This part brings the light of 56 LEDs to the face of a toy robot, where they must show as separate, even dots behind a smoked visor. The datum is the plane of two screw bosses on the face mask, midway between them.

- Bosses: 4.4 mm across, 7 mm above and below the datum, for 2 mm screws driven from behind.
- Dots: two groups centred 16.7 mm left and right. Each is a 6 × 6 grid of 2.6 mm pitch without its four corners and four middle places.
- Mask holes, one per dot: 1.85 mm at the front, widening backwards by 1° a side.
- Visor's inner face: 5.8 mm ahead of the datum at the innermost dots, down to 3.4 at the outermost.
- LED board behind, 54 × 30 mm, held by the same screws; the LEDs need 1 mm in front of it.
- No load but the screws. Indoor use. 60,000 a year.

Each dot needs its own path, yet 56 loose pipes can't be assembled, so one PC moulding carries them all on a plate. PC is clear enough to guide light, and a milky grade spreads it.

- The plate is 51 × 20 × 1.2 mm: it covers both groups and stays inside the board's outline.
- The pipes are 1.55 mm at the tip, about 0.17 mm clear of the mask all round. They grow by 1° a side toward the plate, so that they leave the mould.
- Their lengths run from 3.1 to 5.5 mm and follow the visor, with 0.35 mm left at each tip's centre.
- Tips are rounded by 0.4 mm, because all 56 must find their holes at once.
- Two round spacers, 1 mm high, keep the board off the plate. The screws pass through them in 2.2 mm holes.

The gate is on the plate's edge, hidden behind the mask.

The part in CadQuery (millimetres):

```python
"""Light guide. A diffusing plate over the LEDs, with the pipes that show as dots.

The origin is the head's centre, with Z up and the face toward -Y; the brief's datum lies at (0, -26.3, -2.5).
"""

import math
import cadquery as cq

DRAFT = 1.0
CLEAR_D = 2.2
HEAD = (48.5, 34, 36, 42, 37.5, 2.4, 2.1, 2.7)
VISOR_T = 1.5
EYE_X = 16.7
EYE_Z = -2.5
DOT_PITCH = 2.6
PIPE_D = 1.55
EYE_DOTS = [(column, row) for column in range(6) for row in range(6) if 1 < math.hypot(column - 2.5, row - 2.5) < 3]
DOTS = [(side * EYE_X + (column - 2.5) * DOT_PITCH, EYE_Z + (2.5 - row) * DOT_PITCH) for side in (-1, 1) for column, row in EYE_DOTS]
GUIDE, GUIDE_Y, LED_ROOM = (51, 20, 1.2), -26.3, 1.0
EYE_SCREWS = [(0, EYE_Z + 7), (0, EYE_Z - 7)]
SLOPE = math.tan(math.radians(DRAFT))


def egg_front(size, x, z, wall):
    """The y of an egg's front, wall under its skin."""
    half, front, _, up, down = (v - wall for v in size[:5])
    high, n = (up, size[6]) if z > 0 else (down, size[7])
    level = (1 - abs(z / high) ** n) ** (1 / n)
    return -front * (level ** size[5] - abs(x / half) ** size[5]) ** (1 / size[5])


def post(d, tip, root, slope=SLOPE):
    """A boss or a cored hole: d across at its tip, with draft toward its root."""
    way = cq.Vector(root) - cq.Vector(tip)
    return cq.Solid.makeCone(d / 2, d / 2 + slope * way.Length, way.Length, cq.Vector(tip), way)


def light_pipes(d=PIPE_D):
    """One for each dot, from the diffusing plate through the mask to just behind the visor."""
    return [post(d, (x, egg_front(HEAD, x, z, VISOR_T + 0.35), z), (x, GUIDE_Y, z)) for x, z in DOTS]


part = (
    cq.Workplane("XZ", origin=(0, GUIDE_Y, EYE_Z))
    .rect(*GUIDE[:2])
    .extrude(-GUIDE[2])
    .edges("|Y")
    .fillet(4)
)
for pipe in light_pipes():
    part = part.union(cq.Workplane(obj=pipe))
part = (
    part.edges("%CIRCLE")
    .filter(lambda edge: edge.Center().y < GUIDE_Y - 1)
    .fillet(0.4)  # round tips find the mask's holes
)

# spacers that leave room for the LEDs
spacers = (
    cq.Workplane("XZ", origin=(0, GUIDE_Y + GUIDE[2], 0))
    .pushPoints(EYE_SCREWS)
    .circle(2.4)
    .extrude(-LED_ROOM)
)
screw_holes = (
    cq.Workplane("XZ", origin=(0, -20, 0))
    .pushPoints(EYE_SCREWS)
    .circle(CLEAR_D / 2)
    .extrude(10)
)

result = part.union(spacers).cut(screw_holes)
```
